We need a seat for each end of the drive plate, the 15 mm steel plate from which the steered drive wheel hangs. Each seat joins a 10 mm steel bulkhead whose top edge lies 25 mm below the plate's underside.

Measure from the bulkhead's face toward the wheel. At the front, the plate begins 2 mm beyond that face and a cabinet stands over the bulkhead itself. At the rear, the plate covers the bulkhead to its far face. The plate is 300 mm wide at both ends. The steering gear stays 90 mm away.

The wheel pushes the plate upward, off its seats, with up to 3.3 kN at one end. The plate comes out for service and must return to the same place. One design should serve both ends. Indoor use; 100 a year.

The load tries to lift the plate off, so this piece is mainly a place for threads. A bar of S235, 300 × 40 × 25, fills the height between bulkhead and plate. It is welded on the bulkhead's 10 mm edge and reaches 30 mm toward the wheel.

Four M10 threads at ±65 and ±130 mm share 3.3 kN, about 0.8 kN each. They lie 14 mm from one long edge. That puts them 16 mm past the front bulkhead's face, clear of the cabinet, and under the plate at the rear. Laid the same way round at the rear, the bar would have its row only 4 mm past that bulkhead's face, and 10 mm threads cut right through would run 1 mm into the bulkhead's edge and through the weld in the corner. So the rear bar is the same one turned over about its length, with its row 16 mm past the face too. The drive plate's designer is asked to move the plate's rear row, four screw holes and the dowel hole, 12 mm toward the wheel to match: from 14 to 26 mm from the plate's rear edge.

With that 16 mm lever, bending is 3300 × 16 / 31 250 = 1.7 N/mm², so strength doesn't set the section. An 8 mm reamed hole at 98 mm takes a dowel that brings the plate back to its place.

Bright flat bar needs only sawing. Threads and dowel holes are cut through one jig after welding, since the heat would move them.

CAD program (build123d, mm):

```python
"""Plate bearer, as it lies at the front, with the wheel toward +y; the rear one is the same, turned over about x.

y = 0 is the row of threads and z = 0 the bulkhead's top edge; the bulkhead's face toward the wheel is at y = -16."""

from build123d import *

CENTRE = [(0, 0)]


def grid(us, vs):
    return [(u, v) for u in us for v in vs]


SEAT_BAR, SEAT_SCREWS_X, SEAT_DOWEL_X, SEAT_EDGE = (300, 40, 25), (-130, -65, 65, 130), 98, 14


def slab(wide, deep, z0, z1, r=0, places=CENTRE, plane=Plane.XY, mode=Mode.ADD):
    with BuildSketch(plane.offset(z0)) as outline:
        with Locations(*places):
            RectangleRounded(wide, deep, r) if r else Rectangle(wide, deep)
    extrude(outline.sketch, z1 - z0, dir=plane.z_dir, mode=mode)


def boss(d, z0, z1, places=CENTRE, plane=Plane.XY, mode=Mode.ADD):
    with BuildSketch(plane.offset(z0)) as outline:
        with Locations(*places):
            Circle(d / 2)
    extrude(outline.sketch, z1 - z0, dir=plane.z_dir, mode=mode)


def holes(d, z0, z1, places=CENTRE, plane=Plane.XY):
    boss(d, z0, z1, places, plane, Mode.SUBTRACT)


long, wide, high = SEAT_BAR
with BuildPart() as bar:
    slab(long, wide, 0, high, 0, [(0, SEAT_EDGE - wide / 2)])
    holes(10, 0, high, grid(SEAT_SCREWS_X, [0]))
    holes(8, 0, high, [(SEAT_DOWEL_X, 0)])

result = bar.part
```
